This is the front end of a small servo motor, 10,000 a year, hosed down in use. Measure from the mounting face and the shaft axis. In front, the customer's plate has a 47 mm recess 5 mm deep and M4 screws on a 63 mm circle, and allows 55 mm square. A ball bearing, 28 mm outside and 8 wide, starts 3.5 mm behind the face. It brings 210 N radially, 80 N forward and 50 N rearward. Ahead of it a seal carrier is pressed into a 22 mm bore, and holds a 46.6 mm cover disc against the front of the pilot. Behind, an aluminium housing with a 49 mm bore butts on 7 mm back. Four M3 screws arrive from the rear at x ±24, y ±15.5 and end here. The winding leaves a pocket 34.8 mm across, reaching 14.4 mm back. Motor torque peaks at 2.7 N m.

The outline is complex but the accurate faces are all round, so I die cast it in A380 and turn the pilot, spigot and bearing seat. Castings carry at least 0.4 mm of stock there.

The bearing sits against a shoulder at 3.5 mm, which takes the 80 N. A circlip groove behind it takes the 50 N. The boss is 33.2 mm across at its end, which leaves 1.9 mm of wall outside that groove.

The rear spigot is 48.97 mm for the 49 mm bore and 3.5 mm long. Its groove leaves 0.8 mm for a 1 mm O-ring, a 20 % squeeze. The M3 threads run through the full 7 mm.

Six pockets cored from the front thin the thick middle, so that it cools more evenly in the die; the cover disc hides them. Four 4.5 mm holes take the mounting screws. Small blind holes and a short slot lie near the upper and lower edges. Machined faces stay free of paint, for fit and for earthing.

CAD program (build123d, mm):

```python
"""Flange."""

import functools
import math
from build123d import *

STOCK = 0.4  # on die-cast faces that are machined
DRAFT = 1.5
POCKET_DRAFT = 4
CAST_R = 0.6
FLANGE, FLANGE_T, FLANGE_R = 55, 7, 4
BOLT_CIRCLE, BOLT_HOLE = 63, 4.5
PILOT_D, PILOT_H = 47, 2
TIE_X, TIE_Y = 24, 15.5
DOWEL_X, DOWEL_Y, DOWEL_D, DOWEL_DEPTH = 16.5, 24.2, 3, 4.5
INDEX_X, INDEX_Y, INDEX_D = 12.5, 25, 2.5
SLOT_X, SLOT_Y, SLOT_L, SLOT_W, SLOT_DEPTH = -9.5, 25.4, 4.2, 2.2, 3
POCKETS, POCKET_IN, POCKET_OUT, POCKET_FLOOR, POCKET_RIB = 6, 16.4, 21.4, 4.4, 2
SPIGOT_L, SPIGOT_PLAY, SPIGOT_INNER_R = 3.5, 0.03, 22
ORING_GROOVE_W = 1.4
ORING_GROOVE_DEPTH = 0.8
ORING_LAND = 1
RING_SEAT = 22
FRONT_BEARING, FRONT_BEARING_Z = (12, 28, 8), 3.5
FRONT_BOSS_R, FRONT_BOSS_END = 16.6, 14
BORE_CLIP_GROOVE, BORE_CLIP_T = 29.4, 1.2  # DIN 472, 28 mm
CLIP_PLAY = 0.1
FRONT_BORE = 49


def four(x, y):
    return [(x, y), (-x, y), (-x, -y), (x, -y)]


def section(*points):
    """Half a section (radius, z) of a round piece."""
    with BuildSketch(Plane.XZ) as sketch:
        Polygon(*points, align=None)
    return sketch.sketch


def panel(width, start, end, radius, z):
    """A rounded rectangle, centred across X, from start to end along Y."""
    with BuildSketch(Plane.XY.offset(z)) as sketch:
        with Locations((0, (start + end) / 2)):
            RectangleRounded(width, end - start, radius)
    return sketch.sketch


def drafted(sketch, height, angle, rounding=0.0):
    """The sketch extruded along Z; its walls lean in by the draft angle as they leave the sketch, and its far edges may be rounded."""
    way = math.copysign(1, height)
    with BuildPart() as part:
        for face in sketch.faces():
            prism = extrude(face, abs(height), dir=(0, 0, way), mode=Mode.PRIVATE).solid()
            add(prism.draft(prism.faces().filter_by(Plane.XY, reverse=True), Plane(face.center(), z_dir=(0, 0, way)), angle))
        if rounding:
            fillet(part.edges().group_by(Axis.Z)[-1 if height > 0 else 0], rounding)
    return part.part


def spigot_line(bore, face, way):
    """Radius and z along a spigot with its O-ring groove, from the shoulder to the tip."""
    r, floor = (bore - SPIGOT_PLAY) / 2, bore / 2 - ORING_GROOVE_DEPTH
    steps = [(r, 0), (r, ORING_LAND), (floor, ORING_LAND), (floor, ORING_LAND + ORING_GROOVE_W),
             (r, ORING_LAND + ORING_GROOVE_W), (r, SPIGOT_L - 0.4), (r - 0.4, SPIGOT_L)]
    return [(radius, face + way * along) for radius, along in steps]


@functools.cache
def flange_casting():
    nose, back, tip, end = -PILOT_H - STOCK, FLANGE_T + STOCK, FLANGE_T + SPIGOT_L + STOCK, FRONT_BOSS_END + STOCK
    seat, bore, shoulder = RING_SEAT / 2 - STOCK, FRONT_BEARING[1] / 2 - STOCK, FRONT_BEARING_Z + STOCK
    pilot, spigot = PILOT_D / 2 + STOCK, FRONT_BORE / 2 + STOCK
    with BuildPart() as part:
        add(drafted(panel(FLANGE, -FLANGE / 2, FLANGE / 2, FLANGE_R, -STOCK), back + STOCK, DRAFT + 0.5))
        revolve(section((0, nose), (pilot, nose), (pilot + 0.15, -STOCK), (0, -STOCK)), Axis.Z)
        revolve(section((SPIGOT_INNER_R - 0.3, back), (spigot + 0.15, back), (spigot, tip), (SPIGOT_INNER_R, tip)), Axis.Z)
        revolve(section((0, back), (FRONT_BOSS_R + 1.1, back), (FRONT_BOSS_R + 0.3, back + 0.8), (FRONT_BOSS_R, end), (0, end)), Axis.Z)
        revolve(section((0, nose), (seat, nose), (seat - 0.3, -STOCK), (seat, shoulder), (bore - 0.5, shoulder), (bore, end), (0, end)),
                Axis.Z, mode=Mode.SUBTRACT)
        with BuildSketch(Plane.XY.offset(nose), mode=Mode.PRIVATE) as pockets:  # cored between ribs, behind the front disc
            Circle(POCKET_OUT)
            Circle(POCKET_IN, mode=Mode.SUBTRACT)
            with PolarLocations(POCKET_OUT, POCKETS):
                Rectangle(POCKET_OUT, POCKET_RIB, mode=Mode.SUBTRACT)
            fillet(pockets.vertices(), 1.5)
        add(drafted(pockets.sketch, POCKET_FLOOR - nose, POCKET_DRAFT, CAST_R), mode=Mode.SUBTRACT)
    return part.part


def flange_bore_line():
    """From the rear mouth of the bearing seat to the front face."""
    r, seat = FRONT_BEARING[1] / 2, RING_SEAT / 2
    return [(r + 0.3, FRONT_BOSS_END), (r, FRONT_BOSS_END - 0.3), (r, FRONT_BEARING_Z), (seat, FRONT_BEARING_Z),
            (seat, -PILOT_H + 0.3), (seat + 0.3, -PILOT_H)]


INDEX_HOLES = [(INDEX_X, INDEX_Y), (INDEX_X, -INDEX_Y), (-INDEX_X, -INDEX_Y)]  # the slot takes the fourth place

far, groove = FLANGE, FRONT_BEARING_Z + FRONT_BEARING[2]
with BuildPart() as part:
    add(flange_casting())
    revolve(section((0, -5), (0, -PILOT_H), (PILOT_D / 2 - 0.2, -PILOT_H), (PILOT_D / 2, 0.2 - PILOT_H), (PILOT_D / 2, 0), (far, 0), (far, -5)),
            Axis.Z, mode=Mode.SUBTRACT)
    revolve(section((far, FLANGE_T), *spigot_line(FRONT_BORE, FLANGE_T, 1), (20, FLANGE_T + SPIGOT_L), (20, FRONT_BOSS_END),
                    *flange_bore_line(), (0, -PILOT_H), (0, 20), (far, 20)), Axis.Z, mode=Mode.SUBTRACT)
    with BuildSketch(Plane.XY.offset(groove)):
        Circle(BORE_CLIP_GROOVE / 2)
    extrude(amount=BORE_CLIP_T + CLIP_PLAY, mode=Mode.SUBTRACT)
    with BuildSketch():
        with PolarLocations(BOLT_CIRCLE / 2, 4, start_angle=45):
            Circle(BOLT_HOLE / 2)
        with Locations(*four(TIE_X, TIE_Y)):
            Circle(3 / 2)
    extrude(amount=FLANGE_T, mode=Mode.SUBTRACT)
    with BuildSketch():
        with Locations(*four(DOWEL_X, DOWEL_Y)):
            Circle(DOWEL_D / 2)
        with Locations(*INDEX_HOLES):
            Circle(INDEX_D / 2)
    extrude(amount=DOWEL_DEPTH, mode=Mode.SUBTRACT)
    with BuildSketch():
        with Locations((SLOT_X, SLOT_Y)):
            SlotOverall(SLOT_L, SLOT_W)
    extrude(amount=SLOT_DEPTH, mode=Mode.SUBTRACT)

result = part.part
```
